The encoder at the back of a servo motor needs a lid that keeps coolant out (IP67) and carries its connector. Datum: the lid's sealing face, z = 0, on the motor axis.

It closes on a base 85 mm square with corners cut to a 108 mm circle, with four M3 screws on a 94 mm circle from 52°. Between them lies a 1 mm rubber gasket that must end up 0.8 mm thick, however hard the screws are pulled. Board and leads inside reach z = 30.8 within a 66 mm circle.

The connector faces +x, its seat at x = 48, z = 18.5. It has a 21 mm square flange, 2.5 mm thick, on a 0.8 mm gasket, with four 2.9 × 9.5 tapping screws on a 15.5 mm square and an 11 mm body that goes through the wall. The inside may reach 90 °C. Fitters take the lid off for service, with a screwdriver in the notches, 2 mm deep, at the base's four corners. 6,000 a year.

I mould it in PBT-GF30, which stands the heat and the coolant and takes tapping screws directly. Walls are mostly 2.6 mm with 1° of draft.

A square foot 7.5 mm high matches the base, and a round cup 82.6 mm across rises from it. The cup ends at z = 35.5, which leaves about 2 mm of room over the leads.

Screws alone would crush the gasket unevenly. Plastic pins on the sealing face, 3 mm across and 0.8 mm high, would stop on the base, but they wouldn't hold against every pull, as the brief asks. At 1 N m an M3 screw presses with 1 / (0.2 × 0.003) = 1,670 N. Even if the gasket takes 500 N of that, the rest would put about 180 MPa on a pin's 6.6 mm² tip, and PBT-GF30 crushes. A set torque wouldn't do, as a fitter's screwdriver doesn't know it. So each screw hole holds a steel bush, 5 mm outside, 3.2 mm inside and 8.3 mm long, which stands on the base and takes the pull: 7.5 mm of foot and 0.8 mm of gasket. That keeps the squeeze at 20%. The bushes are knurled and moulded in, so that none is lost while the lid is off; the program draws the plastic alone. Even all 1,670 N on its 11.6 mm² end is 144 MPa, and the base's die-cast aluminium yields at about 160. The screws must be of class 4.8, which stretch at about 1,700 N, so a harder pull adds little. The bosses round the screws are 10 mm across. I ask the designers of base and gasket to widen theirs from 8 mm to 10 mm too, and the gasket's slots from 3.4 mm to 5.2 mm, which leaves 2.4 mm of rubber inside each bush; 8 mm bosses would leave 1.4 mm. A 7 mm washer under each head holds the plastic down.

The connector needs a flat seat on a round wall. A square turret gives it, formed by the die's one slide. Its window is a cross, 17 × 8 mm each way, which passes the 11 mm body between the screws. The screws reach 6.2 mm into pilot holes of 2.4 mm that are 7.2 mm deep.

CAD program (build123d, mm):

```python
"""Encoder cover."""

from math import cos, dist, radians, sin, sqrt, tan
from build123d import *

BASE_SIDE = 85
BASE_CORNER_D = 108
PRY_DEEP = 2
FOOT_T, CUP_D, COVER_L, CUP_R, COVER_DRAFT = 7.5, 82.6, 35.5, 1, 1
COVER_PCD, COVER_ANGLE = 94, 52
BUSH_D = 5
COVER_WALL = 2.6
TRAY_WALL = 3.2
TRAY_BOSS_D = 10
SMALL_PITCH = 15.5
SMALL_WINDOW = (17, 8)
TURRET_X, TURRET_SIDE, TURRET_AT = 48, 23, 18.5
UP = (Align.CENTER, Align.CENTER, Align.MIN)
REARWARD, FORWARD, INWARD = (0, 0, 1), (0, 0, -1), (-1, 0, 0)


def polar(r, angle):
    return r * cos(radians(angle)), r * sin(radians(angle))


def circle_of(d, count, start=0):
    return [polar(d / 2, start + k * 360 / count) for k in range(count)]


def square_of(pitch):
    return circle_of(pitch * sqrt(2), 4, 45)


COVER_SCREWS = circle_of(COVER_PCD, 4, COVER_ANGLE)
TURRET_SCREWS = [(TURRET_X, y, TURRET_AT + z) for y, z in square_of(SMALL_PITCH)]


def half_section(points):
    """A closed outline of (radius, z) for revolving; a third number rounds that corner."""
    with BuildSketch(Plane.XZ) as section:
        with BuildLine():
            Polyline(*(p[:2] for p in points), close=True)
        make_face()
        for r, z, radius in (p for p in points if len(p) > 2):
            fillet(section.vertices().sort_by_distance((r, z, 0))[0], radius)
    return section.sketch


def drafted(sketch, z0, z1, angle, radius=0):
    """A body on the sketch that narrows from z0 to z1, where its edge may be rounded."""
    with BuildPart() as body:
        extrude(sketch, abs(z1 - z0), dir=REARWARD)
        draft(body.faces().filter_by(Plane.XY, reverse=True), Plane.XY, angle)
        if radius:
            fillet(body.faces().sort_by(Axis.Z)[-1].edges(), radius)
    return Pos(0, 0, z0) * (body.part if z1 > z0 else body.part.mirror(Plane.XY))


def rounded_rect(w, h, r, x=0, y=0):
    with BuildSketch() as outline:
        with Locations((x, y)):
            RectangleRounded(w, h, r)
    return outline.sketch


def drill(spots, way, d, depth, point=False):
    """Holes from the spots along way; a blind one may end in the 140 degree point."""
    with Locations(*(Plane(spot, z_dir=way) for spot in spots)):
        Cylinder(d / 2, depth, align=UP, mode=Mode.SUBTRACT)
        if point:
            with Locations((0, 0, depth)):
                Cone(d / 2, 0, d / 2 * tan(radians(20)), align=UP, mode=Mode.SUBTRACT)


def clipped_square(side, d, radius):
    with BuildSketch() as outline:
        Rectangle(side, side)
        Circle(d / 2, mode=Mode.INTERSECT)
        fillet(outline.vertices(), radius)
    return outline.sketch


def connector_window(x, y, z, depth):  # between a small connector's four screws
    with BuildSketch() as window:
        Rectangle(*SMALL_WINDOW)
        Rectangle(*SMALL_WINDOW[::-1])
        fillet(window.vertices(), 2)
    return Plane((x, y, z), x_dir=FORWARD, z_dir=(1, 0, 0)) * drafted(window.sketch, 0, -depth, 2)


def foot_outline(inset=0):
    return clipped_square(BASE_SIDE - 2 * inset, BASE_CORNER_D - 2 * inset, 2)


def tray_outline():
    """The room in base, gasket and cover: an even wall, with a boss at each screw."""
    with BuildSketch() as outline:
        add(clipped_square(BASE_SIDE - 2 * TRAY_WALL, BASE_CORNER_D - 2 * (PRY_DEEP + TRAY_WALL), 2))
        with Locations(*COVER_SCREWS):
            Circle(TRAY_BOSS_D / 2, mode=Mode.SUBTRACT)
        fillet([v for v in outline.vertices() if abs(min(dist((v.X, v.Y), screw) for screw in COVER_SCREWS) - TRAY_BOSS_D / 2) < 0.01], 1.5)
    return outline.sketch


TURRET = Plane((TURRET_X, 0, TURRET_AT), x_dir=(0, 0, -1), z_dir=(1, 0, 0))
TURRET_L, TURRET_PILOT, TURRET_PILOT_DEEP = 11, 2.4, 7.2


def cup_radius(z):
    return CUP_D / 2 - (z - FOOT_T) * tan(radians(COVER_DRAFT))


def cover_room():
    top = COVER_L - COVER_WALL
    with BuildPart() as room:
        add(drafted(tray_outline(), 0, FOOT_T - COVER_WALL, COVER_DRAFT))
        revolve(half_section([(0, 0), (cup_radius(0) - COVER_WALL, 0), (cup_radius(top) - COVER_WALL, top, 1.5), (0, top)]), Axis.Z)
    return room.part


with BuildPart() as cover:
    add(drafted(foot_outline(), 0, FOOT_T, COVER_DRAFT, 0.6))
    revolve(half_section([(0, FOOT_T), (cup_radius(FOOT_T), FOOT_T), (cup_radius(COVER_L), COVER_L, CUP_R), (0, COVER_L)]), Axis.Z)
    add(TURRET * drafted(rounded_rect(TURRET_SIDE + 0.4, TURRET_SIDE + 0.4, 3), -TURRET_L, 0, 1))  # seat of the connector
    add(cover_room(), mode=Mode.SUBTRACT)
    add(connector_window(TURRET_X, 0, TURRET_AT, TURRET_L + 1), mode=Mode.SUBTRACT)
    drill(TURRET_SCREWS, INWARD, TURRET_PILOT, TURRET_PILOT_DEEP)
    drill([(x, y, 0) for x, y in COVER_SCREWS], REARWARD, BUSH_D, FOOT_T)  # round the moulded-in steel bushes, which set the gasket's squeeze

result = cover.part
```
